Hold an 8 g solar panel, 58 mm wide and 44 mm long, above the flat 25 mm wide roof of a toy car, with one M2 screw through the roof as the datum. The panel sits on a foam pad 30 mm long and 14 mm wide, in a plane that rises rearwards at 40 degrees from a line 17.5 mm ahead of the screw and 7.8 mm above the roof; the pad starts 10 mm up that slope. Leads come out of a hole whose rim ends 12 mm behind the screw and must stay free, and a child's hand may press the panel down until its support rests on a cell holder, whose front top edge is 16.8 mm behind the screw and 24.7 mm up. Output is 2,000 a year.

A child's hand is the real load here, since the panel weighs only 8 g. I use one folded PVC strip, 0.9 mm thick and 16 mm wide, which gives way until the holder catches it.

The foot lies on the roof from 10.8 mm behind the screw, clear of the leads' hole, to 17.5 mm ahead. There the strip turns up by 90 degrees and then back by 50, which leaves a 42 mm arm at the panel's slope. That backs the whole pad, with 2 mm beyond its upper end.

Pressed down, the arm turns about 12 degrees before it meets the holder. The panel stiffens it from the pad on, so at worst all that bending falls on the 8.6 mm below the pad. The arm then pivots halfway along them, not at the knee, and must turn 14.6 degrees, or 0.255 rad: 3,000 x 0.45 x 0.255 / 8.6 = 40 MPa, still under the 45 MPa or so that rigid PVC stands. The leg bends too, so the strip really sees less. The blank is die-cut, bent hot, and drilled 2.2 mm in a jig.

The part in CadQuery (millimetres):

```python
"""Panel bracket.

The origin is the middle of the foot's rear end, on the roof, 10.8 mm behind the screw; +x runs forward and +z up.
PANEL_FOOT_FROM, PANEL_FOOT_TO and PANEL_SCREW are counted forward from the car's rear axle.
"""

from math import cos, radians, sin, tan
import cadquery as cq

WALL = 0.9
SCREW_HOLE = 2.2
BRACKET_WIDTH, BRACKET_R = 16, 1.2
PANEL_FOOT_FROM, PANEL_FOOT_TO, PANEL_SCREW = 26.7, 55, 37.5
PANEL_LEG, PANEL_SLOPE, PANEL_KNEE_R = 7.8, 40, 2
PANEL_ARM = 42

slope = radians(PANEL_SLOPE)
foot = PANEL_FOOT_TO - PANEL_FOOT_FROM

# The strip's sharp corners seen edge on, as (x, z)
heel_outer = (foot, 0)
heel_inner = (foot - WALL, WALL)
knee_outer = (foot, PANEL_LEG)
knee_inner = (foot - WALL, PANEL_LEG - WALL * tan(radians(90 - PANEL_SLOPE) / 2))
tip_outer = (foot - PANEL_ARM * cos(slope), PANEL_LEG + PANEL_ARM * sin(slope))
tip_inner = (tip_outer[0] - WALL * sin(slope), tip_outer[1] - WALL * cos(slope))


def bend_edge(corner):
    """Selects the edge across the strip at a corner."""
    return cq.selectors.NearestToPointSelector((corner[0], 0, corner[1]))


bracket = (
    cq.Workplane("XZ")
    .polyline([(0, 0), heel_outer, knee_outer, tip_outer, tip_inner, knee_inner, heel_inner, (0, WALL)])
    .close()
    .extrude(BRACKET_WIDTH / 2, both=True)
    .edges("|Y").edges(bend_edge(heel_outer)).fillet(BRACKET_R + WALL)
    .edges("|Y").edges(bend_edge(heel_inner)).fillet(BRACKET_R)
    .edges("|Y").edges(bend_edge(knee_outer)).fillet(PANEL_KNEE_R + WALL)
    .edges("|Y").edges(bend_edge(knee_inner)).fillet(PANEL_KNEE_R)
)

# Screw hole, through the foot only
bracket = (
    bracket.copyWorkplane(cq.Workplane("XY", origin=(0, 0, WALL)))
    .pushPoints([(PANEL_SCREW - PANEL_FOOT_FROM, 0)])
    .hole(SCREW_HOLE, WALL)
)

result = bracket
```
